This is the tread of a folding footrest for guitar players, used indoors all year; 20,000 are needed annually. It turns on a fixed 6 mm steel rod between two legs whose faces are 76 mm apart. From that hinge axis, it must hook over a second 6 mm rod at distances of 157, 175, 193 and 211 mm, with the rod's axis 0.5 mm below the hinge's level, and let go when the toe is lifted by hand. Folded, it lies between the legs over a 6 mm rod 210 mm from the hinge and level with it; other rods limit it to 17 mm behind the hinge and 225 mm ahead, and the pack to 15 mm above and below. It needs 200 x 60 mm of flat tread. A foot presses with 300 N, and the hooked rod pushes toward the toe with up to 800 N.

The rod's push makes the board a tie as well as a beam, so I use beech with the grain lengthwise, 234 x 74 x 20 mm. The 74 mm width leaves 1 mm on each side, because beech this wide moves about 1.3 mm through the year.

Four 8 mm slots, 13 mm deep, are routed across the underside. Their round roofs seat the rod and hold it against the push. The teeth between them are 10 mm long. The last slot also takes the folded frame's rod.

Above each slot 7 mm of wood remains. With the foot over the first slot and the rod in the last, 12 N·m of bending and 5.5 N·m from the offset push act on 604 mm³: 29 MPa. The push itself adds 1.5 MPa of tension on 518 mm². Together that is about 31 MPa, well within beech's strength.

The hinge bore is 6.5 mm, for free turning, and is drilled from both edges because it is 74 mm deep. Long edges have 2 mm chamfers; the ends are rounded by 8 and 4 mm.

The model, in CadQuery:

```python
"""Foot board. Origin on the hinge, toe toward +x."""

import cadquery as cq

BOARD_L, BOARD_W, BOARD_T = 234, 74, 20
EDGE_CHAMFER = 2  # on the long edges
NOSE_R, LIP_R = 8, 4  # the large and the small rounding at each end
SLOTS, SLOT_PITCH, SLOT_W, SLOT_DEPTH = 4, 18, 8, 13
TOE_TO_SLOT = 13
HEEL_TO_HINGE = 11
HINGE_BORE = 6.5
HEEL_X, TOE_X = -HEEL_TO_HINGE, BOARD_L - HEEL_TO_HINGE
SLOT_X = [TOE_X - TOE_TO_SLOT - k * SLOT_PITCH for k in reversed(range(SLOTS))]

outline = (
    cq.Workplane("XY", origin=(HEEL_X, 0, 0))
    .box(BOARD_L, 2 * BOARD_W, BOARD_T, centered=(False, True, True))
    .edges("(<X and >Z) or (>X and <Z)")
    .fillet(NOSE_R)  # over the heel, under the toe
    .edges("(<X and <Z) or (>X and >Z)")
    .fillet(LIP_R)
)

slots = (
    cq.Workplane("XZ")
    .pushPoints([(x, -BOARD_T / 2) for x in SLOT_X])
    .slot2D(2 * SLOT_DEPTH, SLOT_W, 90)
    .extrude(BOARD_W, both=True)
)

hinge = cq.Workplane("XZ").circle(HINGE_BORE / 2).extrude(BOARD_W, both=True)

board = (
    cq.Workplane("XY", origin=(HEEL_X, 0, 0))
    .box(BOARD_L, BOARD_W, BOARD_T, centered=(False, True, True))
    .edges("|X")
    .chamfer(EDGE_CHAMFER)
    .intersect(outline)
    .cut(slots)
    .cut(hinge)
)

result = board
```
